- Job: hold a bearing insert on a machine wall and let it align itself. Distances run from the mounting face.
- Insert: steel outer ring with a 62 mm spherical outside, 18 mm wide, centred at 18 mm. It goes in from the front and must be replaceable.
- The ring tilts up to 5°. A bar may move it, but 0.15 N m of seal drag must not.
- Two opposite 1.5 mm grease holes in the ring, at 13 mm, need feeding at up to 2° of tilt from an M6 x 1 nipple at the side.
- Four M10 bolts on an 83 mm square, with 20 mm washers lying flat.
- A turning collar, 46 mm across over its screw, begins at 28.8 mm.
- Load: 11.2 kN radial from any side, 2.2 kN thrust.
- Outdoors; 120 mm square available.
- 50,000 a year. Behind an inner shoulder the lathe reaches only with a flat blade.

The ring must be trapped both ways yet come out again, so the seat is a one-piece sphere with two front slots. They are 22 mm wide and reach 1 mm past the ring's centre. The ring enters edgewise and swings home.

Cast iron expands nearly as the steel ring does, which keeps the 0.005 mm tight fit. Sand casting gives the slots without machining, with 2° of draft. A flat blade only roughs the sphere, so honing finishes it.

A groove 2 mm wide at 13 mm feeds the ring's holes. It leaves 3 mm of seat behind each slot. The port is drilled into it through a sloping pad, 30° off square to the wall.

The boss tapers from 88 to 73 mm. Its 7 mm blend ends just inside the washers, and the wall beside a slot is still 3.5 mm at the front. The hollow back evens out the thick section round the seat.

The part in FreeCAD (millimetres):

```python
"""Housing."""

import math
import FreeCAD as App
import Part
from FreeCAD import Vector

SIDE, CORNER_R = 108, 13
FLANGE_T, EDGE_R = 10, 1.5
DRAFT = 2
BOLT_SQUARE, BOLT_HOLE = 83, 12  # UCF 206 flange, for M10 bolts
HEIGHT = 27
BOSS_D, BOSS_FOOT_D = 73, 88
BLEND_R, RIM_R = 7, 0.5  # the blend ends short of the M10 washers
BALL_PLANE = 18
SPHERE_D = 62  # ISO 9628 insert, size 206
SEAT_GRIP = 0.005  # a J7 seat, honed and paired with its ring, which then swivels at 5 to 20 N m and doesn't spin
MOUTH_D = 63  # 45 degree lead-in to the seat
THROAT_D = 59  # behind the seat
SLOT_W, SLOT_D, SLOT_R = 22, 66, 3
SLOT_FLOOR, SLOT_FLOOR_R = 17, 2  # just behind the ball plane
RELIEF_D, RELIEF_DEPTH, RELIEF_DRAFT, RELIEF_R = 80, 6, 25, 3  # hollow back
GREASE_Z = -5  # from the ball plane to the groove and the ring's holes, behind the slots
GROOVE_W, GROOVE_D = 2, 64.2  # leaves the seat a land of 3 behind each slot
PAD_X, PAD_W, PAD_SLOPE = 38, 15, 30
PAD_R, PAD_BLEND_R = 1, 2
PORT_Z = 21
PORT_THREAD, PORT_DEPTH = 6, 7.5  # M6 x 1 for a DIN 71412 grease nipple
PORT_DRILL, PORT_L = 5, 15  # through to the groove
UP = Vector(0, 0, 1)


def tan(degrees):
    return math.tan(math.radians(degrees))


def circles(shape, diameter):
    return [e for e in shape.Edges if isinstance(e.Curve, Part.Circle) and abs(2 * e.Curve.Radius - diameter) < 0.001]


def edges_at(shape, z):
    return [e for e in shape.Edges if abs(e.CenterOfMass.z - z) < 0.001]


def outline(arcs, z):
    """A closed wire of arcs (x, y, radius, start, end), with lines across the gaps."""
    curves = [Part.makeCircle(r, Vector(x, y, z), UP, start, end) for x, y, r, start, end in arcs]
    edges = []
    for curve, following in zip(curves, curves[1:] + curves[:1]):
        edges.append(curve)
        p = curve.valueAt(curve.LastParameter)
        q = following.valueAt(following.FirstParameter)
        if p.distanceToPoint(q) > 0.001:
            edges.append(Part.makeLine(p, q))
    return Part.Wire(edges)


def flange_outline(z):
    c = SIDE / 2 - CORNER_R
    r = CORNER_R - z * tan(DRAFT)
    return outline([(c, c, r, 0, 90), (-c, c, r, 90, 180), (-c, -c, r, 180, 270), (c, -c, r, 270, 360)], z)


def pad_outline(z):
    x = PAD_X + (HEIGHT - z) * tan(PAD_SLOPE)
    y = PAD_W / 2 + (HEIGHT - z) * tan(DRAFT)
    r = PAD_R
    return Part.Wire([
        Part.makeLine(Vector(0, y, z), Vector(0, -y, z)),
        Part.makeLine(Vector(0, -y, z), Vector(x - r, -y, z)),
        Part.makeCircle(r, Vector(x - r, r - y, z), UP, 270, 360),
        Part.makeLine(Vector(x, r - y, z), Vector(x, y - r, z)),
        Part.makeCircle(r, Vector(x - r, y - r, z), UP, 0, 90),
        Part.makeLine(Vector(x - r, y, z), Vector(0, y, z)),
    ])


def slot_outline(z):
    inset = (HEIGHT - z) * tan(DRAFT)
    x = SLOT_W / 2 - SLOT_R
    y = math.sqrt((SLOT_D / 2 - SLOT_R) ** 2 - x ** 2)
    a = math.degrees(math.atan2(y, x))
    r, end_r = SLOT_R - inset, SLOT_D / 2 - inset
    return outline([
        (x, y, r, 0, a),
        (0, 0, end_r, a, 180 - a),
        (-x, y, r, 180 - a, 180),
        (-x, -y, r, 180, 180 + a),
        (0, 0, end_r, 180 + a, 360 - a),
        (x, -y, r, 360 - a, 360),
    ], z)


SEAT_R = (SPHERE_D - SEAT_GRIP) / 2
PORT = Vector(PAD_X + (HEIGHT - PORT_Z) * tan(PAD_SLOPE), 0, PORT_Z)
PORT_DIR = Vector(-1, 0, -tan(PAD_SLOPE))


def housing_body():
    """The housing before its seat and holes are cut."""
    body = Part.makeLoft([flange_outline(0), flange_outline(FLANGE_T)], True, True)
    body = body.makeFillet(EDGE_R, edges_at(body, FLANGE_T))
    # Boss
    boss = Part.makeCone(BOSS_FOOT_D / 2, BOSS_D / 2, HEIGHT - FLANGE_T, Vector(0, 0, FLANGE_T))
    boss.rotate(Vector(0, 0, 0), UP, 180)  # seam away from the pad
    body = body.fuse(boss).removeSplitter()
    body = body.makeFillet(BLEND_R, circles(body, BOSS_FOOT_D))
    # Pad for the grease port
    pad = Part.makeLoft([pad_outline(FLANGE_T - 1), pad_outline(HEIGHT)], True, True)
    body = body.fuse(pad).removeSplitter()
    # Edges where the pad meets the boss and its blend, without the pad's own corners
    pad_foot = [
        e for e in body.Edges
        if e.CenterOfMass.x > BOSS_D / 2
        and FLANGE_T + 0.001 < e.CenterOfMass.z < HEIGHT - RIM_R
        and all(v.Z < HEIGHT - RIM_R or v.X < BOSS_D / 2 for v in e.Vertexes)
    ]
    body = body.makeFillet(PAD_BLEND_R, pad_foot)
    top = max(body.Faces, key=lambda f: f.CenterOfMass.z)
    body = body.makeFillet(RIM_R, top.Edges)
    # Two loading slots
    slots = Part.makeLoft([slot_outline(SLOT_FLOOR), slot_outline(HEIGHT)], True, True)
    slots = slots.makeFillet(SLOT_FLOOR_R, edges_at(slots, SLOT_FLOOR))
    body = body.cut(slots)
    # Hollow back
    relief = Part.makeCone(RELIEF_D / 2, RELIEF_D / 2 - RELIEF_DEPTH * tan(RELIEF_DRAFT), RELIEF_DEPTH)
    relief = relief.makeFillet(RELIEF_R, edges_at(relief, RELIEF_DEPTH))
    return body.cut(relief)


housing = housing_body()
# Spherical seat, its lead-in and its grease groove
housing = housing.cut(Part.makeCylinder(THROAT_D / 2, HEIGHT))
housing = housing.cut(Part.makeSphere(SEAT_R, Vector(0, 0, BALL_PLANE)))
mouth_depth = (MOUTH_D - THROAT_D) / 2
housing = housing.cut(Part.makeCone(THROAT_D / 2, MOUTH_D / 2, mouth_depth, Vector(0, 0, HEIGHT - mouth_depth)))
housing = housing.cut(Part.makeCylinder(GROOVE_D / 2, GROOVE_W, Vector(0, 0, BALL_PLANE + GREASE_Z - GROOVE_W / 2)))
# Bolt holes and grease port
for x in (-BOLT_SQUARE / 2, BOLT_SQUARE / 2):
    for y in (-BOLT_SQUARE / 2, BOLT_SQUARE / 2):
        housing = housing.cut(Part.makeCylinder(BOLT_HOLE / 2, HEIGHT, Vector(x, y, 0)))
housing = housing.cut(Part.makeCylinder(PORT_THREAD / 2, PORT_DEPTH, PORT, PORT_DIR))
housing = housing.cut(Part.makeCylinder(PORT_DRILL / 2, PORT_L, PORT, PORT_DIR))

result = housing
Part.show(result)
```
